This part is the top of an outrunner motor's rotor. It joins shaft, magnet ring and propeller. Heights are in mm above the motor's mounting face.

- Shaft: press seat 6.03 across, from 27.5 to 31.1; below it a flange 8.5 across supports the part against the propeller nut's pull.
- Steel ring: bore 34.1, outside 37.3, top at 26, pressed on from below.
- Fourteen magnets, 6 wide, are bonded inside the ring between 8.5 and 23.5, at radius 15.8 to 17. They must be evenly spaced while the glue sets.
- Fixed stator: 31 across up to 23.5; its coils reach 26.
- The propeller's hub, 21 across, sits at 32 and is driven by friction.
- 0.74 N m at up to 13,500 rpm; the coils need a flow of air.
- 48,000 a year.

At 13,500 rpm everything that locates shaft, ring and propeller must run true. I turn the shaft bore, the ring's spigot and the propeller seat in one chucking, from 7075-T6 bar, then mill the openings and anodise.

The 6.00 mm bore grips the shaft with 0.03 mm of interference, and the 34.18 mm spigot grips the ring with 0.08 mm. The ceiling at 27.5 mm clears the coils by 1.5 mm.

Fourteen short teeth hang below the spigot, with slots of 6.1 mm between them. They space the 6 mm magnets with 0.1 mm of play, and clear the stator by about 0.4 mm.

Six spokes, 3.4 mm wide, leave large windows for the air. Torque loads them lightly: about 10 N each at mid-length. The windows stop at 15.8 mm radius, just inside the skirt's bore, so the skirt stays whole. The propeller seat is 15 mm across and raised, so the hub touches only there.

CAD program (FreeCAD, mm):

```python
"""Bell."""

import FreeCAD as App
import Part
from FreeCAD import Vector

BELL_D = 37.3
RING_TOP = 26
MAGNETS = 14
MAGNET_W = 6
SPIGOT_D, SPIGOT_Z, BELL_BORE, CEILING_Z = 34.18, 23.5, 31.75, 27.5
COMB_D, COMB_Z, MAGNET_PLAY = 33.6, 21.5, 0.1  # teeth under the spigot space the magnets, and lead the flux ring on
RIM_Z, CROWN_D, CROWN_Z, SEAT_D, SEAT_FOOT_Z, SEAT_Z = 27, 30, 30.3, 15, 31.2, 32
SPOKES, SPOKE_W, WINDOW_FROM, WINDOW_TO, WINDOW_R = 6, 3.4, 8.5, 15.8, 1.7
HUB_BORE = 6
LEAD_IN = 0.3

ORIGIN, Z_AXIS = Vector(0, 0, 0), Vector(0, 0, 1)


def section_xz(points):
    """A half section (radius, z), ready to revolve."""
    corners = [Vector(r, 0, z) for r, z in points]
    return Part.Face(Part.makePolygon(corners + corners[:1]))


def polar(shape, count):
    """Copies of shape, evenly spaced around the z axis."""
    return [shape.rotated(ORIGIN, Z_AXIS, i * 360 / count) for i in range(count)]


def bell_windows():
    height = SEAT_Z - CEILING_Z
    base = Vector(0, 0, CEILING_Z)
    ring = Part.makeCylinder(WINDOW_TO, height, base).cut(Part.makeCylinder(WINDOW_FROM, height, base))
    spoke = Part.makeBox(WINDOW_TO, SPOKE_W, height, Vector(1, -SPOKE_W / 2, CEILING_Z))
    windows = ring.cut(polar(spoke, SPOKES))
    return [w.makeFillet(WINDOW_R, [e for e in w.Edges if e.BoundBox.ZLength > height / 2]) for w in windows.Solids]


spigot, comb, bore = SPIGOT_D / 2, COMB_D / 2, HUB_BORE / 2
bell = section_xz([(bore, SEAT_Z), (bore, CEILING_Z + LEAD_IN), (bore + LEAD_IN, CEILING_Z), (BELL_BORE / 2, CEILING_Z), (BELL_BORE / 2, COMB_Z),
                   (comb, COMB_Z), (comb, SPIGOT_Z), (spigot, SPIGOT_Z + LEAD_IN), (spigot, RING_TOP), (BELL_D / 2, RING_TOP), (BELL_D / 2, RIM_Z),
                   (CROWN_D / 2, CROWN_Z), (SEAT_D / 2, SEAT_FOOT_Z), (SEAT_D / 2, SEAT_Z)]).revolve(ORIGIN, Z_AXIS, 360)
bell = bell.cut(bell_windows())

slot_l, slot_w = BELL_D - BELL_BORE, MAGNET_W + MAGNET_PLAY
slot = Part.makeBox(slot_l, slot_w, SPIGOT_Z - COMB_Z, Vector(BELL_BORE / 2 - slot_l / 2, -slot_w / 2, COMB_Z))
bell = bell.cut(polar(slot, MAGNETS))

result = bell.removeSplitter()
Part.show(result)
```
